- Holds down a plastic cover on the deck of an underwater vehicle. Beneath it, in a well 130 across, sits a transponder whose signal goes up through the cover.
- Datum: the cover's centre.
- Cover: 3 mm thick, 180 across, with four lugs of 20 on a 170 circle, at 45° to the vehicle's axes.
- Deck: crowned from side to side with a radius of 2,700. The flat cover touches it along the middle, fore and aft, and rests on the four threaded inserts; at its port and starboard edges it stands 1.5 mm clear.
- Screws: M5 cap screws through those lugs into threads in the deck.
- Load: a boot on the rim, 800 N.
- Sea water, sun and hosing down.
- Needed: 10 a year.

Screws alone would hold the thin cover at four points and let it lift between them. A stiff rim spreads their grip. It has to be a ring, since a metal disc would shade the transponder. The opening is 156 across, well outside the 130 well.

Flat 316 sheet, 4 mm thick, is laser-cut in one go with its holes and needs no bending or coating. The band is 12 mm wide. If a boot loads only a quarter of it, 800 N on about 1,580 mm² press the plastic with 0.5 MPa.

That holds only where the cover is backed, and at its port and starboard edges the deck falls away. Over the bare gap the ring would bridge 120 mm between two screws: even as a straight beam held fast at both ends, 800 N spread along it would give 8 N m, which is 250 MPa in a section of 12 x 4, and 316 yields from about 205 MPa. So when the cover is fitted, the gap under its rim, up to 1.5 mm, is filled with epoxy filler, cast against the waxed cover. That closes the only way out for air at the top of the well, and trapped air would block the transponder's signal. So the cover's designer is asked for a vent hole of 8 mm, 58 from the cover's centre toward the vehicle's middle, where the well is highest. The ring's opening clears it by 16 mm.

The outline follows the cover's lugs. Without them only 2.3 mm of metal would remain outside each 5.5 mm hole; with them there are 7.3 mm.

The model, in CadQuery:

```python
"""Deck ring."""

import cadquery as cq

CLEAR = {3: 3.4, 4: 4.5, 5: 5.5, 6: 6.6, 8: 9.0}  # ISO 273, medium
CORNERS = (45, 135, 225, 315)
COVER_D = 180
COVER_RING_ID = 156
COVER_RING_T = 4  # enough only with epoxy filler under the cover's rim, where the deck falls away
COVER_PCD = 170
COVER_LUG = 20


def deck_plate(thickness, opening=0):
    plate = (
        cq.Workplane("XY")
        .circle(COVER_D / 2)
        .extrude(thickness)
        .polarArray(COVER_PCD / 2, CORNERS[0], 360, 4)
        .circle(COVER_LUG / 2)
        .extrude(thickness)
        .polarArray(COVER_PCD / 2, CORNERS[0], 360, 4)
        .circle(CLEAR[5] / 2)
        .cutBlind(thickness)
    )
    if opening:
        plate = plate.cut(cq.Workplane("XY").circle(opening / 2).extrude(thickness))
    return plate


def make_deck_ring():
    return deck_plate(COVER_RING_T, COVER_RING_ID)


result = make_deck_ring()
```
